A drill press vise is closed by a screw with a 12 mm round head, and this handle is hinged in a slot across that head: it is spun by the fingers when in line and used as a lever when folded 90° to either side. From the axis of its 3 mm rivet, the slot's floor is 5.5 mm away and the head's end 4 mm, and the slot is 4.5 mm wide. A push of 150 N must give at least 6.7 N m, and 9 N m must do no harm; for packing, the folded handle must stay within 68 mm of the screw's axis. Hands are oily, and 20,000 are made a year.

At 150 N the torque asks for 45 mm of lever, and packing allows 68 mm. The handle reaches 61.5 mm from the rivet, so fingers pressing at 50 mm give 7.5 N m.

It is 3/8 inch rod, turned at both ends, with a tongue milled to 4.3 mm for the 4.5 mm slot. The end is a ball of the rod's own radius, 4.8 mm, so it swings past the slot's floor and lets the handle fold 97° each way. The flats run 13.5 mm from the rivet, which keeps the full rod clear of the head's corner, 7.2 mm away.

The tongue bends across its thin side. At 9 N m, or 180 N at 50 mm, it sees 180 x 44 / 27 = 290 MPa beside the head. That is too much for mild steel, so the rod is quenched and tempered 42CrMo4, plated against rust.

The model, in CadQuery:

```python
"""Handle."""

import cadquery as cq

CHAMFER = 0.5
FORK_W = 4.5
RIVET_D = 3
HANDLE_D, HANDLE_L, FLAT_L = 9.525, 61.5, 13.5  # 3/8 inch rod
FLAT_T, FLAT_R, EYE_D = FORK_W - 0.2, 0.8, RIVET_D + 0.2

handle = (
    cq.Workplane("XY")
    .circle(HANDLE_D / 2)
    .extrude(-HANDLE_L)
    .faces("<Z")
    .edges()
    .chamfer(CHAMFER)
)
# a round end clears the floor of the fork
handle = handle.union(cq.Workplane("XY").sphere(HANDLE_D / 2))

flats = (
    cq.Workplane("YZ")
    .rarray(FLAT_T + HANDLE_D, 1, 2, 1)
    .rect(HANDLE_D, 2 * FLAT_L)
    .extrude(HANDLE_D, both=True)
    .edges("|X")
    .fillet(FLAT_R)
)
eye = cq.Workplane("XZ").circle(EYE_D / 2).extrude(HANDLE_D, both=True)

result = handle.cut(flats).cut(eye)
```
